- Closes a service hatch in an aircraft's deck, over electrical plugs, against rain and spray.
- Datum: the aircraft's middle. The opening runs from x -124 to 124 and from y 21 to 56, with 4 mm corners.
- A sponge tape, 5 x 5 mm, lies round the opening, 0.5 mm from its edge. It should be squeezed to 3.5.
- Threaded M3 posts stand 3.5 mm above the deck at (±44, 12.5), (±132.5, 38.5) and (±44, 64.5).
- A liquid tank lies 10 mm above the deck, and must stay 4 mm clear of screw heads.
- Two foam pads on the cover, at (±60, 24), help to carry the tank: 16 N each at rest, about fifteen times that in a hard landing.
- 120 a year.

Height rules here. Of the 10 mm, the posts take 3.5 and a low M3 head 1.65. A sheet of 0.8 mm leaves 4.05 under the tank, so 1 mm would be too thick.

The cover overlaps the opening by 12 mm all round, which makes it 272 x 59 with 16 mm corners. That covers the tape and reaches past the posts. The six 3.4 mm holes lie outside the tape, so no screw pierces the seal, and the posts set its squeeze.

At rest a pad bends the sheet between the screw rows with about 140 N mm. On a 60 mm width that is 22 MPa. A hard landing would pass 5052's yield if the sheet worked alone. It counts on the tape beneath the pads to share the load, and that needs a test.

A flat laser-cut blank in 5052 does it, with no bends.

The part in build123d (millimetres):

```python
"""Plug cover. Under the tank: over the front plugs of a circuit board. Its underside is z = 0."""

from build123d import *

CLEAR = {2: 2.4, 2.5: 2.9, 3: 3.4, 4: 4.5, 5: 5.5, 6: 6.6, 8: 9}
SIGNS = (1, -1)
UP = (0, 0, 1)
DOWN = (0, 0, -1)
FOOT = (Align.CENTER, Align.CENTER, Align.MIN)
CUT = Mode.SUBTRACT
COVER_T = 0.8
COVER_LAP = 12
COVER_SCREW_OUT = 8.5
HATCH_R = 4
HATCH_X = 124
HATCH_WING = (61, -186)
HUB_HATCH_X = 88
DECK_HATCH, PLUG_HATCH, HUB_HATCH = (-89, -28), (21, 56), (104, 156)  # front, rear
COVER_SCREW_X = 44


def spot(at, way=UP):
    """A place whose z axis points along way."""
    return Plane(at, z_dir=way).location


def boss(points, d, length, way=UP, mode=Mode.ADD):
    with Locations(*(spot(p, way) for p in points)):
        Cylinder(d / 2, length, align=FOOT, mode=mode)


def drill(points, d, depth, way=DOWN):
    boss(points, d, depth, way, CUT)


def both_sides(*half):
    """An outline from its right half."""
    return [*half, *((-x, y) for x, y in reversed(half))]


def on(points, z, about=(0, 0)):
    return [(about[0] + x, about[1] + y, z) for x, y in points]


def hatch_fields(cover):
    """The rectangles that a cover spans, each between two x and two y."""
    wings = [(sorted((a * HATCH_WING[0], a * HATCH_X)), (HATCH_WING[1], DECK_HATCH[1])) for a in SIGNS]
    return {"Deck cover": [((-HATCH_X, HATCH_X), DECK_HATCH), *wings], "Plug cover": [((-HATCH_X, HATCH_X), PLUG_HATCH)], "Hub cover": [((-HUB_HATCH_X, HUB_HATCH_X), HUB_HATCH)]}[cover]


def cover_screws(cover):
    ((_, x), (front, rear)), out = hatch_fields(cover)[0], COVER_SCREW_OUT
    if cover != "Deck cover":
        return both_sides((COVER_SCREW_X, front - out), (x + out, (front + rear) / 2), (COVER_SCREW_X, rear + out))
    inner, tip = HATCH_WING[0] - out, HATCH_WING[1] + HATCH_R
    middle = (tip + rear - HATCH_R) / 2
    return both_sides((COVER_SCREW_X, rear + out), (x + out, rear - HATCH_R), (x + out, middle), (x + out, tip), (inner, tip), (inner, middle)) + [(0, front - out)]


def cover_outline(cover, lap):
    with BuildSketch(mode=Mode.PRIVATE) as outline:
        for (x0, x1), (y0, y1) in hatch_fields(cover):
            with Locations(((x0 + x1) / 2, (y0 + y1) / 2)):
                RectangleRounded(x1 - x0 + 2 * lap, y1 - y0 + 2 * lap, HATCH_R + lap)
    return outline.sketch


cover = "Plug cover"

with BuildPart() as sheet:
    extrude(cover_outline(cover, COVER_LAP), COVER_T)
    drill(on(cover_screws(cover), COVER_T), CLEAR[3], COVER_T)

result = sheet.part
```
